- Screen behind two air slots in a mower's side panel. It keeps chaff and fingers out and lets engine air through.
- It lies flat on the panel's inner face. Datum in that plane: x ahead, u up the slope.
- The slots lie within x 24 to 228 and u 12 to 96, and open up to 28 mm.
- The panel's carrier frame lies in the same layer. Its window has corners (-3, 1), (237, 0), (225, 97), (204, 144) and (-3, 38), rounded by 8 mm.
- Two M6 screws through the panel at (10, 29) and (190, 128).
- Load: air flow and the push of a hand.
- Dust, wet grass, engine warmth.
- 240 a year.

The screen shares its layer with the carrier, so its outline follows the carrier's window and stays at least 3 mm inside it. That makes a five-sided sheet of about 230 × 130 mm.

I use 1.5 mm S235. A hand reaches it only through a 28 mm slot, but the panel doesn't back it: a push drives the screen inward, off the panel, and only the screws hold it. The front end of the lower slot lies about 100 mm from the line between the brief's two screws. With these alone, a 50 N push there, even spread over 50 mm of sheet at the upper screw, would give 6 × 5000 / (50 × 1.5²) = 267 N/mm², above the 235 of S235. So the screen has a third M6 screw at (217, 52), between the front ends of the slots; it cuts that lever to 27 mm. Beside it the holes leave 26 mm of metal in 50 mm of sheet, and the same push gives 6 × 1350 / (26 × 1.5²) = 138 N/mm².

Holes of 6 mm stop fingers and most chaff. Staggered at 9.5 mm pitch they leave 3.5 mm webs and an open share of 28.3 / 78.2 = 36%.

Holes and outline are laser-cut in one run. Stock perforated sheet would be cut through its holes at the edge; here the border stays plain, which gives a clean edge and at least 3 mm of solid metal round each 6.6 mm screw hole.

At the brief's (190, 128) the upper screw hole would break out of the sheet: its centre would lie 2.2 mm from the sloping top edge, and its radius is 3.3 mm. So it sits 6 mm further down the slope, at (190, 122), which leaves 4.5 mm of metal at the edge. I ask the panel's designer to move its mate there too, and to add a 6.6 mm hole at (217, 52) for the third screw. Each screen then takes three M6 screws and locknuts.

CAD program (CadQuery, mm):

```python
"""Rear mesh.

Drawn flat: x ahead, y up the slope, z outward, with the face at z = 1.5 on the panel. y = 0 lies 155.3 mm up the slope from the brief's u = 0.
"""

import math
import cadquery as cq

CLEAR = {3: 3.4, 4: 4.5, 5: 5.5, 6: 6.6, 8: 9, 10: 11, 12: 13.5, 14: 15.5, 16: 17.5}  # clearance holes
FLANK_Z = 540
FLANK_LEAN = 18
MESH_T = 1.5
MESH_HOLE = 6
MESH_PITCH = 9.5
MESH_CORNER = 4
REAR_MESH_BOLTS = [(190, 508), (217, 441), (10, 420)]  # the second holds the screen against a push at the slots' front ends
REAR_MESH = [(202, 522), (220, 482), (232, 398), (2, 399), (2, 427)]
REAR_MESH_FIELD = [(24, 409), (218, 407), (208, 482), (150, 481), (90, 466), (24, 419)]


def perforations(field):
    """Centres of staggered holes that lie in the convex field."""
    def inside(p):
        turns = [(b[0] - a[0]) * (p[1] - a[1]) - (b[1] - a[1]) * (p[0] - a[0]) for a, b in zip(field, field[1:] + field[:1])]
        return min(turns) > 0 or max(turns) < 0

    xs, ys, rise = [p[0] for p in field], [p[1] for p in field], MESH_PITCH * math.sin(math.pi / 3)
    rows = int((max(ys) - min(ys)) / rise) + 1
    columns = int((max(xs) - min(xs)) / MESH_PITCH) + 1
    grid = [(min(xs) + (i + k % 2 / 2) * MESH_PITCH, min(ys) + k * rise) for k in range(rows) for i in range(columns)]
    return [p for p in grid if inside(p)]


def onto_panel(points):
    """Side-view points, carried across onto the leaning rear panel."""
    lean = math.radians(FLANK_LEAN)
    panel_z = FLANK_Z - math.sin(lean)  # the panel lies 1 mm inside the flank
    return [(x, (z - panel_z) / math.cos(lean)) for x, z in points]


def make_rear_mesh():
    return (
        cq.Workplane("XY")
        .polyline(onto_panel(REAR_MESH))
        .close()
        .extrude(MESH_T)
        # every corner but the blunt one at the front
        .edges("|Z")
        .edges("not >>Y[-2]")
        .fillet(MESH_CORNER)
        .pushPoints(perforations(onto_panel(REAR_MESH_FIELD)))
        .circle(MESH_HOLE / 2)
        .cutBlind(MESH_T)
        .pushPoints(onto_panel(REAR_MESH_BOLTS))
        .circle(CLEAR[6] / 2)
        .cutBlind(MESH_T)
    )


result = make_rear_mesh()
```
